Please design the deck that closes a small robot's chassis and carries its turning head. Datum: pan axis at the floor; y rearward, mm.
- Chassis rim z 27.7, under 2 mm fender tabs: screws from below at (±13.2, -22.5), (±13.2, 26); tab holes 3.8, chassis sockets 3.75.
- Fenders: x ±17.5 up to z 30.6, rounding outward above. On the chassis rim their 2 mm flanges reach in to x ±15.4, from y -27.3 to 34.
- Chassis front y -29; ahead of it motor covers, top z 27.8, which the deck roofs to y -42.5.
- Head: 22 journal, its 24.4 collar topping out at z 30.1, with a 27.6 gear round it up to z 29.9; thrust ring 30×1, top z 34.7. A groove above, radii 15.8–22.6, 1.6 deep, has a 4.85° dam, in front at 0°, to be stopped at ±175° under 1 N m.
- Pan motor: face z 23, screws (±12.5, -12.8), 5 mm shaft (0, -19.8) to z 33, pinion top z 31.2.
- Board top z 23.2, screws (±14, 50.2); cut away within x ±8 ahead of y 17, over a floor at z 20.2.
- 2 mm leads at x 0 and -4, y 15.4, z 24.4.
- Rear y 55.2, above USB-C (-5.2, 24.9) and switch (5.6, 24).

Load: 50 N down, 12 behind the axis. Yearly: 60,000.

The head's weight, its stop and the gear distance all meet here, so one ABS injection moulding holds them in register. The cavity forms the top and the stop; the core forms all that hangs below.

The bore is 22.25 mm for the 22 mm journal. A recess seats the thrust ring 0.4 mm proud, so the head clears the deck. The 50 N acts inside the ring's 15 mm radius and presses the head down rather than tipping it. Ribs carry it out to the four screw bosses, whose 3.6 mm dowels pass the fender tabs into the chassis.

The pan stop is 6.2 mm long radially and 1.6 mm thick. At 19.2 mm radius, 1 N m is 52 N. Acting 1.05 mm above the deck, it bends the stop to about 20 MPa.

A cup guides the motor shaft's tip, which sets the gears' distance, and keeps the pinion on. Posts take the motor and board screws. Two forks on a rib grip the leads.

The model, in build123d:

```python
"""Deck."""

import math
from functools import cache
from build123d import *

WALL, RIB, DRAFT, GAP = 1.5, 1.0, 0.7, 0.15
BOSS_D = 4.2
PILOT_D = 1.6
PILOT_L = 5.8
BOARD_T = 1.0
WHEEL_R = 12.6
BAND_T = 1.3
CLEAT_H = 1.9
AXLE_Z = WHEEL_R + BAND_T + CLEAT_H
SHAFT_L = 10
COVER_R = 12
FLANGE_Y = (-27.3, 34)
DECK_FRONT, DECK_HALF, DECK_LOW, DECK_TOP = -42.5, 17.35, 28.1, 34.3
TUB_FRONT, TUB_REAR, TUB_LOW, TUB_RIM = -29, 55.2, 4.2, 27.7
TAB_T = 2
DECK_SCREWS_Y = (-22.5, 26)
DECK_SCREW_X = 13.2
DECK_SCREWS = [(s * DECK_SCREW_X, y) for y in DECK_SCREWS_Y for s in (1, -1)]
DOWEL_D, DOWEL_L = 3.6, 0.8  # the deck's bosses pass the fenders' tabs and enter the tub's pillars
CELL_T = 12
PAD_T = 1.4
DOOR_T = 1.4
BAY_LOW = TUB_LOW + DOOR_T
BAY_T = 1.2
BAY_TOP = BAY_LOW + CELL_T + PAD_T
BASE_Z = BAY_TOP + BAY_T + 2
BASE_SCREWS = [(14, 50.2), (-14, 50.2)]
USB_X, USB_W, USB_H, PLUG_W, PLUG_H = -5.2, 9.4, 3.7, 12.8, 6.9  # USB-C: receptacle 8.94 x 3.26, plug's grip 12.35 x 6.5
USB_Z, PLUG_SEAT = BASE_Z + BOARD_T + 1.65, TUB_REAR - 0.6
SWITCH_X = 5.6
SWITCH_THROW = 1.5
SWITCH_Z = BASE_Z + BOARD_T + 0.8
STEP_OFFSET = 7
STEP_EARS = 25
STEP_SHAFT_D = 5
STEP_SHOULDER = 4
STEP_HUB_D = 8
PAN_FACE = 23
EARS = [(s * STEP_EARS / 2, -STEP_OFFSET) for s in (1, -1)]
PAN_D, PAN_FLANGE_D, PAN_COLLAR_Z, PAN_FLOAT, RING_D, RING_T = 22, 24.4, 30.4, 0.3, 30, 1
MODULE = 0.6
PAN_TEETH = 44
PINION_TEETH = 22
PINION_Y = -MODULE * (PAN_TEETH + PINION_TEETH) / 2
PINION_LOW = PAN_FACE + STEP_SHOULDER
PINION_H = 4.2
PAN_EARS = [(x, PINION_Y - y) for x, y in EARS]
PAN_RANGE = (-175, 175)
RACE_IN, RACE_OUT, RACE_H, PAN_STOP_SPAN = 15.8, 22.6, 1.6, 179.85 - PAN_RANGE[1]  # groove under the bowl for the deck's stop
FORK_W = 1.8
DECK_FORK_Y = 15.4
DECK_FORKS_X = (0, -4)
DECK_FORK_Z = 24.4
DOME_Z = 56
BOWL_LOW = -21.3
Y = Vector(0, 1, 0)
Z = Vector(0, 0, 1)
CUT = Mode.SUBTRACT


def tan(degrees):
    return math.tan(math.radians(degrees))


def pins(points, way, d, length, draft=DRAFT):
    """Bosses or cored holes: d across at each point, widening by the draft along the way."""
    if not draft:
        return [Solid.make_cylinder(d / 2, length, Plane(p, z_dir=way)) for p in points]
    return [Solid.make_cone(d / 2, d / 2 + length * tan(draft), length, Plane(p, z_dir=way)) for p in points]


def pilots(points, way, depth=PILOT_L):
    """Drafted holes for thread-forming screws; deep ones run on to core the boss out."""
    return pins(points, way, PILOT_D + 0.06, depth, -DRAFT)


def block(x0, x1, y0, y1, z0, z1):
    return Solid.make_box(abs(x1 - x0), abs(y1 - y0), abs(z1 - z0), Plane((min(x0, x1), min(y0, y1), min(z0, z1))))


def rib(start, end, way, height, t=RIB, draft=DRAFT):
    """A wall whose free edge runs from start to end; it thickens by the draft toward its root."""
    start, end, way = Vector(start), Vector(end), Vector(way)
    across = (end - start).cross(way).normalized()
    root = t / 2 + height * tan(draft)
    corners = [start + across * t / 2, start - across * t / 2, start - across * root + way * height, start + across * root + way * height]
    return Solid.extrude(Face(Wire.make_polygon(corners)), end - start)


def fork(seat, mouth, along):
    """A round-bottomed slot that grips a lead lying along a direction at the seat; it opens toward the mouth."""
    with BuildPart() as slot:
        with BuildSketch(Plane(seat, x_dir=mouth, z_dir=along)):
            Rectangle(6, FORK_W, align=(Align.MIN, Align.CENTER))
            Circle(FORK_W / 2)
        extrude(amount=1.5, both=True)
    return slot.part


def level(spots, z):
    return [(x, y, z) for x, y in spots]


def sector(inner, outer, middle, span):
    """A part of a ring, span degrees wide about the direction middle."""
    with BuildSketch() as shape:
        with BuildLine():
            arcs = [CenterArc((0, 0), r, middle - span / 2, span) for r in (inner, outer)]
            for end in (0, 1):
                Line(arcs[0] @ end, arcs[1] @ end)
        make_face()
    return shape.sketch


def deck_body(inset, low):
    lean = (DECK_TOP - TUB_RIM) * tan(DRAFT)
    with BuildPart() as body:
        with BuildSketch(Plane.XY.offset(low)):
            with Locations((0, (DECK_FRONT + TUB_REAR) / 2)):
                Rectangle(2 * (DECK_HALF - inset), TUB_REAR - DECK_FRONT - 2 * inset + lean)
        extrude(amount=DECK_TOP - inset - low, taper=DRAFT)
        fillet(body.edges().filter_by(Axis.X).group_by(Axis.Z)[-1].sort_by(Axis.Y)[-1], 4.5 - inset)
    return body.part


@cache
def make_deck():
    under, ring_seat, tabs = DECK_TOP - WALL, DOME_Z + BOWL_LOW - RING_T, TUB_RIM + TAB_T
    with BuildPart() as deck:
        add(deck_body(0, TUB_RIM))
        add(deck_body(WALL, TUB_RIM - 1), mode=CUT)
        # the front edge flares out to the fenders' shoulders
        with BuildSketch(Plane.XZ.offset(-DECK_FRONT)):
            Polygon(*[(s * x, z) for s in (1, -1) for x, z in ((DECK_HALF - 1, DECK_TOP - 3.2), (DECK_HALF, DECK_TOP - 3.2), (DECK_HALF + 0.6, DECK_TOP - 1.6), (DECK_HALF + 1.7, DECK_TOP - 0.5), (DECK_HALF + 1.7, DECK_TOP))[::s]], align=None)
        extrude(amount=-1.2)
        add(block(-20, 20, DECK_FRONT - 1, DECK_FRONT + 2, 0, DECK_LOW), mode=CUT)
        # room for the motor covers and the fenders' flanges, and a wall that shuts the tub
        add(block(-20, 20, DECK_FRONT + WALL + 0.1, TUB_FRONT + 0.1, 0, AXLE_Z + COVER_R + GAP), mode=CUT)
        add(rib((1 - DECK_HALF, TUB_FRONT + 0.8, TUB_RIM), (DECK_HALF - 1, TUB_FRONT + 0.8, TUB_RIM), Z, under - TUB_RIM + 0.2, 1.2))
        add(block(-20, 20, FLANGE_Y[0] - 0.2, FLANGE_Y[1] + 0.2, 0, tabs), mode=CUT)
        # tongues that close the tub's notches over the charging socket and the switch
        for x, width, low in ((USB_X, USB_W, USB_Z + USB_H / 2), (SWITCH_X, 4.6 + SWITCH_THROW, SWITCH_Z + 1.75)):
            add(block(x - width / 2 + GAP, x + width / 2 - GAP, TUB_REAR - WALL + 0.05, TUB_REAR, low, TUB_RIM + 0.3))
        add(block(USB_X - PLUG_W / 2, USB_X + PLUG_W / 2, PLUG_SEAT, TUB_REAR + 1, 0, USB_Z + PLUG_H / 2), mode=CUT)
        # screw bosses with their dowels
        add(pins(level(DECK_SCREWS, tabs), Z, BOSS_D + 1.6, under - tabs + 0.2))
        add(pins(level(DECK_SCREWS, TUB_RIM - DOWEL_L + 0.3), Z, DOWEL_D, TAB_T + DOWEL_L, 0))
        add(pins(level(DECK_SCREWS, TUB_RIM - DOWEL_L), Z, DOWEL_D - 0.6, 0.3, 45))
        add(pilots(level(DECK_SCREWS, TUB_RIM - DOWEL_L), Z, DECK_TOP - TUB_RIM + DOWEL_L), mode=CUT)
        # posts for the pan motor and over the base board, tied to the side walls
        for x, y, z in level(PAN_EARS, PAN_FACE) + level(BASE_SCREWS, BASE_Z + BOARD_T):
            add(pins([(x, y, z)], Z, BOSS_D, under - z + 0.2)[0] & deck_body(0.7, BASE_Z))
            add(rib((x, y, tabs + 0.2), (math.copysign(DECK_HALF - 1, x), y, tabs + 0.2), Z, under - tabs, 2))
            add(pilots([(x, y, z)], Z, 8), mode=CUT)
        # pan bearing with its seat for the thrust ring and its stop
        add(pins([(0, 0, PAN_COLLAR_Z)], Z, PAN_FLANGE_D, under - PAN_COLLAR_Z + 0.2))
        add(pins([(0, 0, under - 0.5)], Z, RING_D + 0.8, 0.7, 0))
        for x, y in DECK_SCREWS:  # ribs carry the dome's load out to the bosses
            out = Vector(x, y).normalized()
            add(rib(out * (PAN_FLANGE_D / 2 - 0.5) + Z * (PAN_COLLAR_Z + 0.1), Vector(x, y, PAN_COLLAR_Z + 0.1) - out * 1.5, Z, under - PAN_COLLAR_Z + 0.1))
        extrude(Plane.XY.offset(DECK_TOP) * sector(RACE_IN + 0.3, RACE_OUT - 0.3, 90, PAN_STOP_SPAN), amount=RACE_H + 0.1, dir=Z)
        add(pins([(0, 0, ring_seat)], Z, RING_D + 0.4, 1, 0), mode=CUT)
        add(pins([(0, 0, ring_seat)], -Z, PAN_D + 0.25, 4), mode=CUT)
        add(pins([(0, 0, PAN_COLLAR_Z)], Z, PAN_D + 0.9, 0.3, -45), mode=CUT)
        # the tip of the motor's shaft runs in a cup, which sets the gears' distance and traps the pinion
        cup = (0, PINION_Y, PINION_LOW + PINION_H + PAN_FLOAT)
        add(pins([cup], Z, STEP_HUB_D, under - cup[2] + 0.2))
        add(pins([cup], Z, STEP_SHAFT_D + 0.2, PAN_FACE + SHAFT_L + PAN_FLOAT - cup[2], 0), mode=CUT)
        add(pins([cup], Z, STEP_SHAFT_D + 0.8, 0.3, -45), mode=CUT)
        # forks for the harness and the pan motor's lead
        ends = [(x, DECK_FORK_Y, DECK_FORK_Z - 2.4) for x in (DECK_FORKS_X[1] - 2.6, DECK_FORKS_X[0] + 2.6)]
        add(rib(*ends, Z, under + 0.2 - ends[0][2], 1.2))
        add([fork((x, DECK_FORK_Y, DECK_FORK_Z), -Z, Y) for x in DECK_FORKS_X], mode=CUT)
    return deck.part


result = make_deck()
```
